Design the carrier for a 23 kg battery, 200 x 500 x 165 mm with 4 mm chamfered edges, that slides along a box floor from the tail of a tracked vehicle and must stay put under 680 N fore and aft. With x across and y rearward from the battery's centre, side guides stand at x = ±125 mm, a 2 mm wall with its rear face at y = -276 has two floor-level slots from x = ±83 to ±117, 2.5 mm high, and M6 screws come up through the floor at x = ±104, y = 295. Two hold-down straps have M6 fixing points at x = ±114.5, y = ±180; the box is damp, and 400 are needed a year.

The tray goes in from the tail, so its front must lock by itself. Two tongues, 32 mm wide, slide under the front wall and reach 12 mm past it; two M6 screws from below then hold the rear in pressed-in nuts.

The tray is 2 mm S235, laser-cut, bent and zinc plated against damp. That thickness leaves 0.5 mm in the slots. It is 248 mm wide, with 1 mm to each guide. Lips 25 mm high at both ends keep the battery from sliding, with 0.5 mm of play each. With 680 N about 13.5 mm above the bend, a 160 mm wide lip sees about 86 MPa.

The floor carries the weight, so the middle can go: a 168 x 440 mm opening saves 1.2 kg and leaves a 40 mm band along each side for the battery's edges and the strap studs.

The model, in CadQuery:

```python
"""Pack tray."""

import cadquery as cq

CLINCH = {4: 5.4, 5: 6.4, 6: 8.7, 8: 10.5}  # holes for self-clinching nuts
SKIN = 2
BULKHEAD_Y = (63, 424, 682)
BULKHEAD_WEB = 16
PACK, PACK_Y, STRAP_Y, STRAP_U = (200, 500, 165), 355, (-180, 180), 114.5  # PACK_Y is the battery's centre; like BULKHEAD_Y and TRAY_SCREWS it is measured from the vehicle's middle
FOAM_FITTED = 2
STRAP = (PACK[0] / 2 + 0.5, PACK[2] + FOAM_FITTED, 124)  # inside of its legs and top, end of its feet
TRAY_TONGUE, TRAY_SCREWS = (84, 116), [(-104, 650), (104, 650)]


def shifted(spots, by):
    return [(a + by[0], b + by[1]) for a, b in spots]


def span(a0, a1, b0, b1, r=0):
    """A rectangle of sheet, by its edges."""
    plate = (
        cq.Workplane("XY")
        .center((a0 + a1) / 2, (b0 + b1) / 2)
        .rect(abs(a1 - a0), abs(b1 - b0))
        .extrude(SKIN)
    )
    return plate.edges("|Z").fillet(r) if r else plate


STRAP_STUDS = [(u, y) for u in (-STRAP_U, STRAP_U) for y in STRAP_Y]

end, (inner, outer), edge = PACK[1] / 2 + SKIN + 0.5, TRAY_TONGUE, STRAP[2]
front, rear = BULKHEAD_Y[0] + BULKHEAD_WEB - PACK_Y, TRAY_SCREWS[0][1] + 15 - PACK_Y

# Bent sheet with upturned ends, inside radius SKIN
p = (
    cq.Workplane("YZ")
    .polyline([
        (-end, 25), (-end, 0), (end, 0), (end, 25),
        (end - SKIN, 25), (end - SKIN, SKIN), (SKIN - end, SKIN), (SKIN - end, 25),
    ])
    .close()
    .extrude(inner - 2 * SKIN, both=True)
    .edges("|X").filter(lambda e: abs(e.Center().z - SKIN) < 0.01).fillet(SKIN)
    .edges("|X and <Z").fillet(2 * SKIN)
)

# Floor and tongues
p = p.union(span(-edge, edge, 8 - end, end - 8))
for e in (-1, 1):
    p = p.union(span(e * inner, e * edge, front, rear))
    p = p.union(span(e * inner, e * outer, front - 14, front + 14, 6))

# Window
p = p.cut(span(-inner, inner, 30 - PACK[1] / 2, PACK[1] / 2 - 30, 12))

# Holes
p = p.cut(cq.Workplane("XY").pushPoints(STRAP_STUDS).circle(6 / 2).extrude(SKIN))
p = p.cut(
    cq.Workplane("XY")
    .pushPoints(shifted(TRAY_SCREWS, (0, -PACK_Y)))
    .circle(CLINCH[6] / 2)
    .extrude(SKIN)
)

result = p
```
